Housing of a 220 V temperature controller whose electronics draw out forwards. Millimetres; x, z from the front's middle, y rearwards from its face.

- Panel: face at y 12.5, cut-out 92 x 45; front 96 x 48.
- Chassis: rim ends at y 10, 92.4 x 44.4 inside. Display board's back y 10.6, its wings 84 x 23.4. Boards 1.6 thick, 85.4 wide, z ±14.8, to y 93.5; the lower has 2.6 slots at x ±20, the upper a 3-wide tongue at x -30, to y 98.5. Latch barb: 8 wide, tip x -40.5, catches at y 23.
- Sixteen terminals: pitch 10, z ±14.8, seats y 103.5; nuts 7.5 x 5.5 x 3, forks 5 x 8.3 reaching y 83.5; 0.5 N m.
- Two side clamps: 45° dovetail bars 3.2 thick, base 16 (front) to 17.3 wide at x ±41.8; lugs y 84, 14 wide, with a cheek 2.6 thick ahead of each edge, 40 long and up to 6 deep; M3 screws x ±37, 250 N.
- Contacts finger-safe from the front, with the chassis out; terminals open at the rear, for a closed cabinet. An inverted chassis must not connect.
- V-0; 50,000 a year.

One moulding in PC-ABS V0 can be sleeve, board guide and terminal block at once, and 50,000 a year pay for its mould. Nearly everything runs along the pull, with 0.5° of draft; only the latch hole needs a side core.

The body is 91 x 44.5 mm, so it passes the cut-out with 1 and 0.5 mm to spare. Walls are mostly 1.8 mm.

Ramps lift the boards onto ledges. Behind them a comb with slots narrowing to 1.9 mm leads the boards into the forks. It starts 4.5 mm ahead of these to stop a fingertip; wider cells at the ends and tongue need a test. Its lower ribs at x ±20 have no slot, so a board without notches stops there.

Each nut pocket is 0.1 mm lower than its nut. The pressed nut bears on four lands, which take the screw's torque. 

The dovetail channels hold the clamps' bars down, and closed bosses take heat-set inserts.

CAD program (CadQuery, mm):

```python
"""Case."""

import math
import cadquery as cq

FRONT_W = 96
FRONT_H = 48
FRONT_R = 1.2
BODY_W, BODY_H, BODY_R = 91, 44.5, 1  # passes the 92 x 45 cut-out of IEC 61554
WALL = 1.8
DRAFT = 0.5
PLAY = 0.2
SEAM_Y, PANEL_Y, COLLAR_Y, SHOULDER_Y, REAR_Y, FIN_Y = 10, 12.5, 33, 96.5, 103.5, 110.5
BEVEL_W, BEVEL_H, BEVEL_RUN = 3.2, 4.5, 2
CHANNEL_W, ENTRY_Y, ENTRY_W, ENTRY_D = 9, 81, 17, 1.5  # the brackets' channels, and their widened rear ends
CHANNEL_D, DOVETAIL, BULGE_Z = 3.8, 45, 11
GROOVE_Y, GROOVE_Z, GROOVE_W, GROOVE_D = 69, 11.5, 4, 0.4
LIP_H, LEAD_IN, LEAD_ANGLE = 3.5, 1.3, 30  # the lip centres the bezel from 1.7 off
LEDGE_X, GUIDE_GAP, RAMP_Y, RAMP_L = 41, 1.9, 22, 20  # board guides
COMB_Y, COMB_Z, COMB_T, FUNNEL_L = 79, 7.5, 1.2, 2.5  # a shelf and slotted ribs give each contact a cell
POLAR_X = 20
VENT_W, VENT_H, VENT_PITCH = 1.6, 10, 4
BAYS, PITCH, FIN_T = 8, 10, 1.3
SEAT_T = 3  # the rear wall is thicker along both rows
NUT_W = 7.5
NUT_H = 5.5
NUT_T = 3
NUT_FIT, NUT_LEAD_IN = 0.1, 0.6  # the nut is pressed in between four lands, so that the terminal can't rock
NUT_FLOOR_H, NUT_FLOOR_T = 7.5, 1.3  # takes the screwdriver's push
LEAF_W = 5
FORK_H = 8.3
BAR_END_Y = 88
RIB_T = 2.6
CHEEK_L = 40
CHEEK_H = 6
LUG_W, LUG_T, CLAMP_X, CLAMP_HOLE, RECESS_X, RECESS_W = 14, 4, 37, 3.4, 32, 15.2
INSERT_D, INSERT_L, BOSS_D, BOSS_HOLE_L = 4, 8, 8, 13  # heat-set insert M3
NOTCH_W = 21
NOTCH_D = 1.2
TONGUE_W = 9
CATCH_Y = 23
CATCH_L = 4.5
END_PLAY = 0.15  # of the latch
PCB_T = 1.6
DISPLAY_Y = 9
CARD_Z = 14.8
PROBE_X = 30
SIDE_X = BODY_W / 2
TOP_Z = BODY_H / 2
FLOOR_X = SIDE_X - CHANNEL_D
LUG_Y = BAR_END_Y - LUG_T
CARD_Y = DISPLAY_Y + PCB_T
TONGUE_X = WALL + 1.5 * PLAY - FLOOR_X


def row(count, pitch, middle=0):
    return [middle + (i - (count - 1) / 2) * pitch for i in range(count)]


BAY_XS = row(BAYS, PITCH)
TERMINALS = [(x, z) for z in (-CARD_Z, CARD_Z) for x in reversed(BAY_XS)]
COMB_RIBS = [(x, up) for x in row(BAYS - 1, PITCH) for up in (-1, 1) if (x, up) != (-PROBE_X, 1)]
COMB_SLOTS = [(x, up * CARD_Z) for x, up in COMB_RIBS if (abs(x), up) != (POLAR_X, -1)]


def across(y):
    """The plane parallel to the front at depth y; a negative extrusion runs rearward."""
    return cq.Workplane("XZ", origin=(0, y, 0))


def lean(length, angle=DRAFT):
    """What the draft, or a lead-in, takes off a side over that length."""
    return length * math.tan(math.radians(angle))


def block(y, amount, width, height, taper=DRAFT, at=((0, 0),)):
    """Tapered blocks of width x height at depth y; a negative amount runs rearward."""
    taken = 2 * lean(abs(amount), taper)
    ends = [(width, height), (width - taken, height - taken)]
    if amount > 0:
        ends.reverse()
    (front_w, front_h), (rear_w, rear_h) = ends
    dx, dz = (front_w - rear_w) / 2, (front_h - rear_h) / 2
    wedge = cq.Solid.makeWedge(front_w, abs(amount), front_h, dx, dz, front_w - dx, front_h - dz)
    front = min(y, y - amount)
    return cq.Workplane(obj=cq.Compound.makeCompound(
        [wedge.moved(cq.Location((x - front_w / 2, front, z - front_h / 2))) for x, z in at]
    ))


def loft(sections):
    """A ruled loft through sketches, each given with its depth y."""
    placed = [sketch.moved(cq.Location((0, 0, -y))) for y, sketch in sections]
    return cq.Workplane("XZ").placeSketch(*placed).loft(ruled=True)


def four(corner):
    """The same in all four corners."""
    return corner.mirror("YZ", union=True).mirror("XY", union=True)


def rounded(width, height, radius):
    return cq.Sketch().rect(width, height).vertices().fillet(radius)


def all_round(quarter):
    """A doubly symmetric outline from its upper right quarter."""
    half = [(x, -z) for x, z in reversed(quarter)] + quarter
    return half + [(-x, -z) for x, z in half]


def channel_z(x):
    """Half the width of the dovetail channel."""
    return CHANNEL_W / 2 + (SIDE_X - x) * math.tan(math.radians(DOVETAIL))


def channel_section(y):
    """The right dovetail channel at depth y, open beyond the side."""
    taken = lean(y - PANEL_Y)
    (x0, z0), (x1, z1) = [
        (x, channel_z(x) + taken / math.cos(math.radians(DOVETAIL))) for x in (FLOOR_X - taken, SIDE_X + 1)
    ]
    return cq.Sketch().polygon([(x0, -z0), (x1, -z1), (x1, z1), (x0, z0), (x0, -z0)])


def cheek_grooves(wall=0):
    """Room for the brackets' cheeks on both sides of each boss; with a wall, its outside."""
    sections = []
    for run, depth in ((0, wall), (CHEEK_L, CHEEK_H + wall)):
        width = depth + 2 * PLAY
        sketch = (
            cq.Sketch()
            .push([(FLOOR_X + PLAY - width / 2, (LUG_W - RIB_T) / 2)])
            .rect(width, RIB_T + 2 * (PLAY + wall + lean(run)))
        )
        sections.append((LUG_Y - CHEEK_L + run, sketch))
    return four(loft(sections))


def case_room():
    """The hollow of the case. Ramps lift the boards onto four corner ledges; a comb leads them into the contacts, and keeps a finger off these."""
    side, top, end = SIDE_X - WALL, TOP_Z - WALL, SHOULDER_Y - WALL
    ledge, taken = CARD_Z + GUIDE_GAP / 2, lean(end - SEAM_Y)

    def section(inset):
        outline = all_round([
            (FLOOR_X - WALL - inset, BULGE_Z + inset),
            (side - inset, BULGE_Z + inset),
            (side - inset, top - inset),
        ])
        return (
            cq.Sketch()
            .polygon(outline + outline[:1])
            .vertices("not (<X or >X)")
            .fillet(BODY_R + inset)
            .reset()
            .vertices("<X or >X")
            .fillet(BODY_R - inset)
        )

    ledge_w, ledge_h = SIDE_X - LEDGE_X, TOP_Z - ledge
    ledges = four(loft([
        (y, cq.Sketch().push([(LEDGE_X + lean(end - y) + ledge_w / 2, z + ledge_h / 2)]).rect(ledge_w, ledge_h))
        for y, z in ((RAMP_Y, top), (RAMP_Y + RAMP_L, ledge + lean(end - RAMP_Y - RAMP_L)), (end, ledge))
    ]))

    rib_places = [(x, up * (top + COMB_Z + COMB_T) / 2) for x, up in COMB_RIBS]
    shelf_places = [(0, z) for z in row(2, 2 * COMB_Z + COMB_T)]
    comb = block(COMB_Y, COMB_Y - REAR_Y, 2 * RECESS_X - WALL, COMB_T, -DRAFT, shelf_places).union(
        block(COMB_Y, COMB_Y - REAR_Y, COMB_T, top - COMB_Z, -DRAFT, rib_places)
    )
    for length, angle in ((end - COMB_Y, DRAFT), (FUNNEL_L, LEAD_ANGLE)):
        comb = comb.cut(block(COMB_Y + length, length, 2 * COMB_T, GUIDE_GAP, -angle, COMB_SLOTS))

    room = loft([(SEAM_Y, section(0)), (end, section(taken))])
    # lead-in for the latch
    room = room.union(
        block(CARD_Y + PLAY, -2 * LEAD_IN, 2 * (FLOOR_X - WALL + lean(LEAD_IN, LEAD_ANGLE)), 2 * CARD_Z, LEAD_ANGLE)
    )
    room = room.union(block(end, end - REAR_Y + SEAT_T, BAYS * PITCH + FIN_T - 2 * WALL, 2 * (top - taken)))
    room = room.union(block(REAR_Y - SEAT_T, WALL - SEAT_T, 2 * RECESS_X, 2 * COMB_Z, 0))
    room = room.cut(ledges).cut(comb)
    # Floors of the nut pockets
    room = room.cut(
        block(REAR_Y - NUT_T, NUT_FLOOR_T, BAYS * PITCH, NUT_FLOOR_H, 0, [(0, -CARD_Z), (0, CARD_Z)])
    )
    # Walls round the brackets' lugs and cheeks, and closed bosses for their screws
    room = room.cut(block(
        LUG_Y - WALL,
        LUG_Y - WALL - REAR_Y,
        SIDE_X - RECESS_X + 2 * WALL,
        RECESS_W + 2 * WALL,
        -DRAFT,
        [(x, 0) for x in row(2, SIDE_X + RECESS_X)],
    ))
    room = room.cut(cheek_grooves(WALL))
    return room.cut(block(
        LUG_Y - BOSS_HOLE_L - WALL, -BOSS_HOLE_L, BOSS_D, BOSS_D, -DRAFT, [(-CLAMP_X, 0), (CLAMP_X, 0)]
    ))


def latch_hole(reach=CHANNEL_D):
    """Goes through the floor of the left channel, and so far outward."""
    return (
        cq.Workplane("YZ", origin=(TONGUE_X, 0, 0))
        .center(CATCH_Y - END_PLAY + CATCH_L / 2, 0)
        .rect(CATCH_L, TONGUE_W + 4 * PLAY)
        .extrude(-WALL - reach)
    )


bevel_sections = []
for y, cut in ((COLLAR_Y, 0), (COLLAR_Y + BEVEL_RUN, 1), (SHOULDER_Y, 1)):
    x = SIDE_X - lean(y - PANEL_Y) - cut * BEVEL_W / 2
    z = TOP_Z - lean(y - PANEL_Y) - cut * BEVEL_H / 2
    triangle = [(BEVEL_W, -BEVEL_H), (BEVEL_W, BEVEL_H), (-BEVEL_W, BEVEL_H), (BEVEL_W, -BEVEL_H)]
    bevel_sections.append((y, cq.Sketch().polygon([(x + dx, z + dz) for dx, dz in triangle])))
bevels = four(loft(bevel_sections))

# Sleeve with a dovetail channel in each short side
taken = lean(SHOULDER_Y - PANEL_Y)
case = loft([
    (PANEL_Y, rounded(BODY_W, BODY_H, BODY_R)),
    (SHOULDER_Y, rounded(BODY_W - 2 * taken, BODY_H - 2 * taken, BODY_R - taken)),
])
channels = loft([(y, channel_section(y)) for y in (PANEL_Y, SHOULDER_Y)]).mirror("YZ", union=True)
case = case.cut(channels).cut(bevels)
for y, heights, width, depth in (
    (GROOVE_Y, (-GROOVE_Z, GROOVE_Z), GROOVE_W, GROOVE_D),
    (ENTRY_Y, (0,), ENTRY_W, ENTRY_D),
):
    places = [(s * (SIDE_X - lean(y - PANEL_Y)), z) for s in (-1, 1) for z in heights]
    case = case.cut(block(y, y - SHOULDER_Y, 2 * depth, width, -DRAFT, places))

# Flange, the lip that enters the bezel, and the seat behind the display board's wings
flange = (
    across(PANEL_Y)
    .placeSketch(rounded(FRONT_W, FRONT_H, FRONT_R))
    .extrude(PANEL_Y - SEAM_Y)
    .cut(block(PANEL_Y, PANEL_Y - SEAM_Y, 2 * NOTCH_D, NOTCH_W, 0, [(-FRONT_W / 2, 0)]))
)
lip = loft([
    (
        SEAM_Y - height,
        rounded(FRONT_W - 2 * (WALL + PLAY + inset), FRONT_H - 2 * (WALL + PLAY + inset), BODY_R),
    )
    for height, inset in ((0, 0), (LIP_H - LEAD_IN, lean(LIP_H)), (LIP_H, lean(LEAD_IN, LEAD_ANGLE)))
])
case = case.union(flange).union(lip)
case = case.cut(block(SEAM_Y, SEAM_Y, 4 * WALL, NOTCH_W, -DRAFT, [(-SIDE_X, 0)]))
case = case.cut(block(CARD_Y + PLAY, CARD_Y, BODY_W - 2 * WALL, BODY_H - 2 * WALL, -DRAFT))

# Terminal block and fins
case = case.union(block(
    SHOULDER_Y,
    SHOULDER_Y - REAR_Y,
    BAYS * PITCH + FIN_T + 2 * lean(REAR_Y - SHOULDER_Y),
    BODY_H - 2 * lean(SHOULDER_Y - PANEL_Y),
))
case = case.union(block(
    REAR_Y,
    REAR_Y - FIN_Y,
    FIN_T,
    BODY_H - 2 * lean(REAR_Y - PANEL_Y),
    at=[(x, 0) for x in row(BAYS + 1, PITCH)],
))
case = case.cut(case_room())

# Nut pockets, windows for the contacts, vents
for depth, angle in ((NUT_T, 0), (NUT_LEAD_IN, LEAD_ANGLE)):
    case = case.cut(block(
        REAR_Y,
        depth,
        NUT_W + PLAY + 2 * lean(depth, angle),
        NUT_H - NUT_FIT + 2 * lean(depth, angle),
        angle,
        TERMINALS,
    ))
window_l = NUT_T + NUT_FLOOR_T
case = case.cut(block(REAR_Y, window_l, LEAF_W + 1.5 * PLAY, FORK_H + PLAY, at=TERMINALS))
vent = loft([
    (REAR_Y, cq.Sketch().slot(VENT_H - VENT_W, VENT_W, angle=90)),
    (REAR_Y - window_l, cq.Sketch().slot(VENT_H - VENT_W, VENT_W - 2 * lean(window_l), angle=90)),
]).val()
vents = [vent.moved(cq.Location((x, 0, 0))) for middle in row(BAYS - 2, PITCH) for x in row(2, VENT_PITCH, middle)]
case = case.cut(cq.Workplane(obj=cq.Compound.makeCompound(vents)))

# Recesses and insert holes for the brackets
case = case.cut(block(
    LUG_Y,
    LUG_Y - FIN_Y,
    FLOOR_X - RECESS_X,
    RECESS_W,
    -DRAFT,
    [(x, 0) for x in row(2, FLOOR_X + RECESS_X)],
))
case = case.cut(cheek_grooves())
case = case.cut(
    across(LUG_Y).pushPoints([(-CLAMP_X, 0), (CLAMP_X, 0)]).circle(INSERT_D / 2).extrude(INSERT_L + 1)
)
hole_r = (CLAMP_HOLE + PLAY) / 2
for x in (-CLAMP_X, CLAMP_X):
    case = case.cut(cq.Workplane(obj=cq.Solid.makeCone(
        hole_r, hole_r - lean(BOSS_HOLE_L), BOSS_HOLE_L, cq.Vector(x, LUG_Y, 0), cq.Vector(0, -1, 0)
    )))
case = case.cut(latch_hole())

result = case
```
